When the pressure gauge is unscrewed from a tank of SF6, this moving part of the filling valve must shut off the gas by itself. Measured from the seat's plane, the bore on the tank side is Ø10 mm; toward the gauge a cone narrows from Ø8.4, at 30° to the axis, into a Ø6.8 throat that ends 4 mm out. The gauge's nipple reaches to 5.5 mm out and must hold the valve 2 mm open, a spring of 6 mm inner diameter, seated 25 mm behind the plane, pushes it shut with 25 N, an O-ring 4.8 x 1.5 does the sealing, and 600 are needed a year.

Everything here is round about one axis, so I turn the poppet from brass bar in one chucking and mill two flats for the gas.

The Ø9.8 head slides in the Ø10 bore. Its flats are 8.6 mm apart, just wider than the cone's Ø8.4 mouth, so gas passes at the sides while the head still stops all round the seat. That stop limits the O-ring's squeeze in the cone to about 18%, whatever the spring does.

The O-ring sits slightly stretched in a Ø5 groove. A Ø6.5 lip stops the gas from blowing it off, and still passes the Ø6.8 throat.

The Ø3 stem is 7.5 mm long: 5.5 to the nipple plus 2 mm of opening. Behind the head, a Ø5.5 spigot, 6 mm long, centres the spring.

The model, in FreeCAD:

```python
"""Poppet. The face of its head, which stops round the seat, is z = 0. Gas passes the head's flats."""

import FreeCAD as App
import Part
from FreeCAD import Vector

POPPET_D, POPPET_FLATS, POPPET_L = 9.8, 8.6, 6
STEM_D, STEM_L = 3, 7.5
NECK_D, NECK_L = 5, 1.8  # the O-ring's groove
LIP_D, LIP_L = 6.5, 0.8  # keeps the O-ring in it
SPIGOT_D, SPIGOT_L = 5.5, 6  # guides the spring

nose = -NECK_L - LIP_L

stem = Part.makeCylinder(STEM_D / 2, STEM_L + nose, Vector(0, 0, -STEM_L))
lip = Part.makeCylinder(LIP_D / 2, LIP_L, Vector(0, 0, nose))
neck = Part.makeCylinder(NECK_D / 2, NECK_L, Vector(0, 0, -NECK_L))
spigot = Part.makeCylinder(SPIGOT_D / 2, SPIGOT_L, Vector(0, 0, POPPET_L))

# The head, with two flats that face x
head = Part.makeCylinder(POPPET_D / 2, POPPET_L)
head = head.common(Part.makeBox(POPPET_FLATS, 2 * POPPET_D, POPPET_L, Vector(-POPPET_FLATS / 2, -POPPET_D, 0)))

result = head.multiFuse([stem, lip, neck, spigot]).removeSplitter()
Part.show(result)
```
